Requirements for the first-stage wheel in a welding robot's forearm gearbox. It must run without play, with a sprung second ring of teeth beside it.

Datum: start of the wheel's seat on its shaft.

- Shaft seat 12.03 mm, 0 to 20 mm, with a 4 × 4 × 14 key. A 24 mm washer sits at 19 mm.
- Pinion: 12 teeth, module 0.8, 20°, shift +0.35, centres 38.4 mm, full teeth from 6 to 19 mm. Ratio 7:1.
- Sprung ring: bore 20 mm, from 14 to 18.8 mm; it must turn freely on the wheel.
- Two springs, 6 mm across and 16 mm long as fitted, lie half in each part, 21 mm from the axis, in line with the key and opposite. Each pushes 120 N.
- A 4 mm pin must lock wheel and ring, 27 mm from the axis, 30° from the key, anticlockwise as seen from the datum end.
- Torque 2.75 N m from the joint's allowed load, 15 N m at peak; grease.
- Quantity: 800 a year.

The pinion fixes 84 teeth with a shift of −0.35. I turn the blank from 16MnCr5, hob it and case-harden it, then grind only bore and hub, where the fits are.

The teeth are 8 mm wide and carry the springs' 5 N m on top of the torque: (15 + 5)/0.0336 = 600 N at peak. The body behind them stays solid, because the springs need beds in it: two pockets 3.1 mm deep, which leave 4.9 mm of metal. Their 2 × 120 N × 21 mm = 5 N m presses the ring's teeth onto the pinion's back flanks. That is more than the load's 2.75 N m, so the load opens no play; a peak of over 5 N m against the springs pushes them back, and opens it while it lasts.

On one side a hub of just under 20 mm carries the ring. It ends 0.2 mm beyond it, so the washer keeps the ring on without pinching it. On the other side a 24 mm hub lengthens the seat to 19 mm. The bore is pressed on the shaft, and a broached keyway backs up the press fit.

The 4 mm hole for the locking pin goes right through.

CAD program (build123d, mm):

```python
"""J4 wheel. The brief's datum, the start of the seat, is at z = -20; the ring's side faces +z, and the key is on the +x side."""

import math
from dataclasses import dataclass, replace
from build123d import *

X, Y, Z = Vector(1, 0, 0), Vector(0, 1, 0), Vector(0, 0, 1)


def sin(a): return math.sin(math.radians(a))


def cos(a): return math.cos(math.radians(a))


def tan(a): return math.tan(math.radians(a))


def point(frame, *p): return (frame * Pos(Vector(*p))).position


def heading(frame, *v): return point(frame, *v) - frame.position


def circle(d, count, first=0): return [(d / 2 * cos(first + 360 * k / count), d / 2 * sin(first + 360 * k / count)) for k in range(count)]


def oblong(a0, a1, b0, b1, r=0): return [(a0, b0, r), (a1, b0, r), (a1, b1, r), (a0, b1, r)]


def centred(spot, wide, high, r): return oblong(spot[0] - wide / 2, spot[0] + wide / 2, spot[1] - high / 2, spot[1] + high / 2, r)


@dataclass(frozen=True)
class Side:
    """A flat face to work on: spots are given along u and v, and n points out of the metal."""
    origin: Vector
    u: Vector
    v: Vector
    n: Vector

    def at(self, a=0, b=0, up=0): return self.origin + self.u * a + self.v * b + self.n * up
    def place(self, a=0, b=0, up=0): return Plane(self.at(a, b, up), self.u, self.n).location
    def raised(self, up): return replace(self, origin=self.at(up=up))
    def flipped(self): return replace(self, n=-self.n)
    def moved(self, frame): return Side(point(frame, self.origin), *(heading(frame, w) for w in (self.u, self.v, self.n)))


def side(name, at):
    """The face that looks along "+X" to "-Z" at that coordinate; its spots are (y, z), (x, z) or (x, y)."""
    axis, u, v = {"X": (X, Y, Z), "Y": (Y, X, Z), "Z": (Z, X, Y)}[name[1]]
    return Side(axis * at, u, v, axis if name[0] == "+" else -axis)


PLAY = 0.04  # comes off every pilot
END_FLOAT = 0.3
LEAD_IN = 0.5


@dataclass(frozen=True)
class Gear:
    module: float
    teeth: int
    start: float
    end: float
    shift: float = 0

    @property
    def r(self): return self.module * self.teeth / 2
    @property
    def tip_d(self): return self.module * (self.teeth + 2 + 2 * self.shift)
    @property
    def slack(self): return math.degrees(2 * BACKLASH / self.teeth)  # its turn from the middle of the play to a flank


@dataclass(frozen=True)
class Scissor:
    """The sprung ring beside a gear: where its teeth end, the hub that it turns on, and the radius and number of its springs."""
    gear: Gear
    end: float
    hub: float
    r: float
    springs: int

    @property
    def turns(self): return [Rot(0, 0, 360 * k / self.springs) for k in range(self.springs)]


BACKLASH = 0.06  # modules off each tooth
J4_WHEEL = Gear(0.8, 84, -14, -6, -0.35)
WHEEL_SCISSOR = Scissor(J4_WHEEL, -1.2, 20, 21, 2)
SCISSOR_SPRING = (3, 6, 16)
SCISSOR_FLOAT = 0.2
WHEEL_SETTING_HOLE = circle(54, 1, -30)
FEATURES = []


def note(kind, **sizes):
    FEATURES.append({"kind": kind, **sizes})


def rounded(corners):
    """For each corner (a, b, radius) of an outline: where its arc begins, its middle and its end."""
    arcs = []
    for before, (a, b, r), after in zip(corners[-1:] + corners[:-1], corners, corners[1:] + corners[:1]):
        here = Vector(a, b)
        back, on = (Vector(*before[:2]) - here).normalized(), (Vector(*after[:2]) - here).normalized()
        half = back.get_angle(on) / 2
        arcs.append((here + back * (r / tan(half)), here + (back + on).normalized() * (r / sin(half) - r), here + on * (r / tan(half))) if r else (here,) * 3)
    return arcs


def sketch(face, corners):
    """The outline through those corners, lying on that face."""
    arcs = [[face.at(p.X, p.Y) for p in arc] for arc in rounded(corners)]
    edges = []
    for (start, middle, end), following in zip(arcs, arcs[1:] + arcs[:1]):
        if (end - start).length > 1e-6:
            edges.append(Edge.make_three_point_arc(start, middle, end))
        if (following[0] - end).length > 1e-6:
            edges.append(Edge.make_line(end, following[0]))
    return Face(Wire(edges))


def pad(face, corners, high, draft=0, mode=Mode.ADD):
    """An outline raised from a face."""
    outline = sketch(face, corners)
    outline = outline if outline.normal_at().dot(face.n) > 0 else sketch(face, corners[::-1])
    return extrude(outline, amount=high, taper=draft, mode=mode)


def spin(profile):
    """A closed profile of (diameter, z) revolved about z."""
    return Solid.revolve(Face(Wire.make_polygon([(d / 2, 0, z) for d, z in profile])), 360, Axis.Z)


def steps(start, *lengths):
    """A stepped profile from z = start: (diameter, z where it ends), one after the other."""
    profile = []
    for d, end in lengths:
        profile += [(d, start), (d, end)]
        start = end
    return profile


def turned(outside, inside=None, edge=LEAD_IN):
    """A body of revolution between two profiles of (diameter, z); every square outer corner gets a lead-in."""
    inside = inside or [(0, outside[0][1]), (0, outside[-1][1])]
    ring = [Vector(d / 2, z) for d, z in outside + inside[::-1]]
    halves = [], []
    for k, (before, here, after) in enumerate(zip(ring[-1:] + ring[:-1], ring, ring[1:] + ring[:1])):
        back, on = before - here, after - here
        size = min(edge, 0.4 * back.length, 0.4 * on.length)
        broken = size and here.X and on.normalized().cross(back.normalized()).Z > 0.99
        halves[k >= len(outside)].extend((2 * p.X, p.Y) for p in ([here + back.normalized() * size, here + on.normalized() * size] if broken else [here]))
    note("turned", outside=halves[0], inside=halves[1][::-1])
    profile = halves[0] + halves[1]
    add(spin([p for k, p in enumerate(profile) if p[0] or profile[k - 1][0] or profile[(k + 1) % len(profile)][0]]))


def pocket(face, corners, deep, through=False):
    note("pocket", face=face, corners=corners, deep=deep, through=through)
    pad(face.flipped(), corners, deep, mode=Mode.SUBTRACT)


def drilled(face, spots, d, deep, through=False, tap=None, thread=0, ream=False, flat=False, sink=0):
    """Holes of full diameter to that depth; threads are drawn at their major diameter."""
    note("drilled", face=face, spots=spots, d=d, deep=deep, through=through, tap=tap, thread=thread, ream=ream, flat=flat, sink=sink)
    mouth = [(tap, 0), (tap, -thread)] + [(d, -thread)] * (thread < deep) if tap else [(sink, 0), (d, (d - sink) / 2)] if sink else [(d, 0)]
    tip = 0 if through or flat else d / 2 * tan(20)
    shape = spin([(0, 0), *mouth, *[(d, -deep)] * (thread < deep), (0, -deep - tip)])
    add([face.place(*spot) * shape for spot in spots], mode=Mode.SUBTRACT)


def flank(module, teeth, shift=0, backlash=BACKLASH):
    """Radius and half angle of an involute tooth at its root, at the start, middle and end of its flank."""
    pitch = module * teeth / 2
    base, root, tip = pitch * cos(20), pitch + module * (shift - 1.25), pitch + module * (shift + 1)
    involute = lambda r: math.degrees(math.tan(math.acos(base / r)) - math.acos(base / r))
    half = math.degrees((math.pi / 2 + 2 * shift * tan(20) - backlash) / teeth) + involute(pitch)
    start = max(base, root)
    return [(root, half - involute(start))] + [(r, half - involute(r)) for r in (start, 0.6 * start + 0.4 * tip, tip)]


def hobbed(gear):
    """Cuts the teeth in a turned blank; one tooth points along x."""
    note("hobbed", gear=gear)
    root, start, middle, tip = flank(gear.module, gear.teeth, gear.shift)
    spot = lambda p, k, way: Vector(p[0], 0, gear.start).rotate(Axis.Z, 360 * k / gear.teeth + way * p[1])
    beyond = (tip[0] + gear.module, tip[1])
    edges = [Edge.make_three_point_arc(*(spot(p, k, way) for p in (start, middle, tip))) for k, way in ((0, 1), (1, -1))]
    edges += Wire.make_polygon([spot(tip, 0, 1), spot(beyond, 0, 1), spot(beyond, 1, -1), spot(tip, 1, -1)], close=False).edges()
    floor = [spot(start, 0, 1), *[spot(root, 0, 1), spot(root, 1, -1)] * (root[0] < start[0]), spot(start, 1, -1)]
    gap = Solid.extrude(Face(Wire(edges + Wire.make_polygon(floor, close=False).edges())), Z * (gear.end - gear.start))
    with PolarLocations(0, gear.teeth):
        add(gap, mode=Mode.SUBTRACT)


def spring_pockets(scissor, way):
    """Half of each spring's bed. It bears on one end in the gear (way 1), and on the other in the ring (-1)."""
    _, d, long = SCISSOR_SPRING
    face = side("+Z", scissor.gear.end) if way > 0 else side("-Z", scissor.gear.end).moved(Rot(0, 0, -2 * scissor.gear.slack))
    for turn in scissor.turns:
        pocket(face.moved(turn), centred((scissor.r, way * END_FLOAT / 2), d + 3.4, long + END_FLOAT, 1.7), d / 2 + 0.1)


def keyway(d, wide, start, end):
    """A broached keyway to DIN 6885, on the +x side."""
    reach = d / 2 + {4: 1.8, 6: 2.8}[wide]
    note("keyway", wide=wide, reach=reach, start=start, end=end)
    pad(side("+Z", start), oblong(0, reach, -wide / 2, wide / 2), end - start, mode=Mode.SUBTRACT)


WHEEL_SEAT, WHEEL_HUB, WHEEL_END, WHEEL_KEY = 12, -20, WHEEL_SCISSOR.end + SCISSOR_FLOAT, (4, 14, -10)

with BuildPart() as wheel:
    turned(steps(WHEEL_HUB, (24, J4_WHEEL.start), (J4_WHEEL.tip_d, J4_WHEEL.end), (WHEEL_SCISSOR.hub - PLAY, WHEEL_END)), steps(WHEEL_HUB, (WHEEL_SEAT, WHEEL_END)), edge=0.3)
    spring_pockets(WHEEL_SCISSOR, 1)
    drilled(side("+Z", J4_WHEEL.end), WHEEL_SETTING_HOLE, 4, J4_WHEEL.end - J4_WHEEL.start, through=True)
    hobbed(J4_WHEEL)
    keyway(WHEEL_SEAT, WHEEL_KEY[0], WHEEL_HUB, WHEEL_END)

result = wheel.part
```
